A grease-filled cylinder keeps a crawler's chain tight. Your part is the piston that pushes the front wheel's yoke away from it.

Datum: the yoke's rear face. The yoke has a socket 40 mm in diameter and 20 deep. Grease comes up through a 6 mm hole in the socket's floor, 12 mm off centre, and has to reach the cylinder through your part without leaking at the socket.

The cylinder's mouth lies anywhere from 0 to 130 mm behind the datum. Measured from the mouth, two guide rings for a 63 mm rod sit at 12 to 22 mm and 41 to 51, with a 400 bar seal between them and a wiper in front. The bore ends 195 mm in.

The worst push is 102 kN. The exposed part stands in mud for months, then has to slide back through the seal. Yearly quantity: 240.

Mud on a sliding surface settles the finish: C45, turned, ground to 62.92 mm and hard chromed 0.02 mm thick. That makes 62.96 mm, which runs in the 63 mm guide rings. Over 3,110 mm² the 102 kN makes 33 MPa, or about 330 bar, within the seal's 400.

The body is 190 mm long. Fully home, it stops 5 mm short of the cylinder's floor. Fully out, 60 mm is still inside; less the 6 mm lead-in taper, that is 54 mm, so both guide rings still hold it.

A spigot of 40.06 mm is pressed into the yoke's socket, and the shoulder behind it carries the push. The spigot is 18 mm long in a 20 mm socket. The 2 mm left underneath lets grease spread from the off-centre hole to a 10 mm bore through the piston's middle. A groove in the spigot, 4 mm wide and 35.2 in diameter, takes an O-ring that seals the socket.

The part in build123d (millimetres):

```python
"""Piston."""

from math import hypot
from build123d import *

SHAFT_GRIP = 0.06
SOCKET_D = 40
SOCKET_DEPTH = 20
PISTON_D, PISTON_PLAY, PISTON_L, PISTON_BORE = 63, 0.08, 190, 10  # drawn before chroming; the chrome takes half of the play. Springs behind the cylinder give way from 205 bar of grease and reach their stop at 300
PISTON_OUTSIDE = [(SOCKET_D + SHAFT_GRIP, 2 - SOCKET_DEPTH, -1), (SOCKET_D + SHAFT_GRIP, 0), (PISTON_D - PISTON_PLAY, 0, -0.5), (PISTON_D - PISTON_PLAY, PISTON_L - 6), (PISTON_D - 4.5, PISTON_L)]
PISTON_GROOVE_D = 35.2
PISTON_GROOVE = (-12, -8)


def outline(points, plane=Plane.XY):
    """A polygon; a third number rounds that corner, or chamfers it if negative."""
    with BuildSketch(plane) as sketch:
        with BuildLine():
            Polyline(*[p[:2] for p in points], close=True)
        make_face()
        for x, y, size in (p for p in points if len(p) == 3):
            corner = min(sketch.vertices(), key=lambda v: hypot(v.X - x, v.Y - y))
            fillet(corner, size) if size > 0 else chamfer(corner, -size)
    return sketch.sketch


def half_section(outside, inside=None):
    """The half section of a turned piece, from its two lists of (diameter, z)."""
    inside = inside or [(0, outside[0][1]), (0, outside[-1][1])]
    return outline([(d / 2, *rest) for d, *rest in outside + inside[::-1]], Plane.XZ)


def ring_groove(inner_d, outer_d, zs):
    return half_section([(outer_d, z) for z in zs], [(inner_d, z) for z in zs])


with BuildPart() as piston:
    revolve(half_section(PISTON_OUTSIDE), Axis.Z)
    revolve(ring_groove(PISTON_GROOVE_D, PISTON_D, PISTON_GROOVE), Axis.Z, mode=Mode.SUBTRACT)
    Hole(PISTON_BORE / 2)

result = piston.part
```
